This is the clamping strip on the belly of a small flapping display insect. It presses two thin wing roots against the body and comes off whenever the wings are changed. We need six a year.

Datum: the middle of the strip, on its face toward the wings.
- Wing roots: 45 mm long, centred, 0.23 mm of stiff PET with 0.04 mm of soft film on it. They start to bend 4 mm either side of the centreline, and the strip must stay clear of that.
- Pins on the centreline: 1.6 mm at −16 and +16, passing right through; 2 mm at −6, +6 and +20.5, reaching 1.23 mm in.
- M1.6 nuts on the two thin pins press on the outer face with about 15 N each.
- On some insects a stand's 2.1 mm pilot, 0.6 mm long, enters the hole at −6 or +6 from outside.

The two thin pins are 3.5 kV apart. The wings beneath should stay visible.

A strip between two live pins has to insulate, and the wings should show through, so I use clear acrylic sheet, laser cut and then drilled.

It is 46 × 7 mm with round ends. That covers the root's length along the centreline and stops 0.5 mm short of where the wings bend.

The thickness is 2.5 mm. With 15 N at each nut and the root pushing back evenly over 45 mm, the bending moment at the ±6 mm holes is about 59 N·mm. The section left beside a hole is 4.8 × 2.5² / 6 = 5 mm³, so the stress is 12 MPa. That would be too much for years, as acrylic should then carry no more than about 10 MPa. But an even push would also bow the strip by 0.27 mm between the nuts, and the soft film gives way by 0.04 mm at most. The root therefore pushes back mainly near the nuts, and the stress stays at about 12 × 0.04 / 0.27 = 1.8 MPa. The same thickness leaves 0.67 mm between a peg's end and the stand's pilot in their shared hole.

The holes are 0.2 mm over the pins, so that the strip lifts off five of them without jamming. Each has a 0.3 mm lead-in on the wing side, where the pins enter.

CAD program (build123d, mm):

```python
"""Keel. Its face toward the wings is z = 0, with a lead-in for each pin."""

from build123d import *

PLATE_T, BODY_W = 2.5, 7
KEEL_L = 46
TERMINAL_X, PEG_X, REAR_X = 16, 6, 20.5
TERMINAL_D = 1.6
PEG_D = 2
KEEL_PLAY = 0.2
LEAD_IN = 0.3
ENDS, PEGS = (-TERMINAL_X, TERMINAL_X), (-PEG_X, PEG_X, REAR_X)
PINS = {x: TERMINAL_D for x in ENDS} | {x: PEG_D for x in PEGS}


def keel_outline():
    with BuildSketch(mode=Mode.PRIVATE) as outline:
        SlotOverall(KEEL_L, BODY_W)
    return outline.sketch


outline = keel_outline()
play = KEEL_PLAY
sunk = KEEL_PLAY / 2 + LEAD_IN

with BuildPart() as plate:
    extrude(outline, PLATE_T, dir=(0, 0, -1))
    for x, d in PINS.items():
        with Locations((x, 0, 0)):
            CounterSinkHole((d + play) / 2, d / 2 + sunk, counter_sink_angle=90)

result = plate.part
```
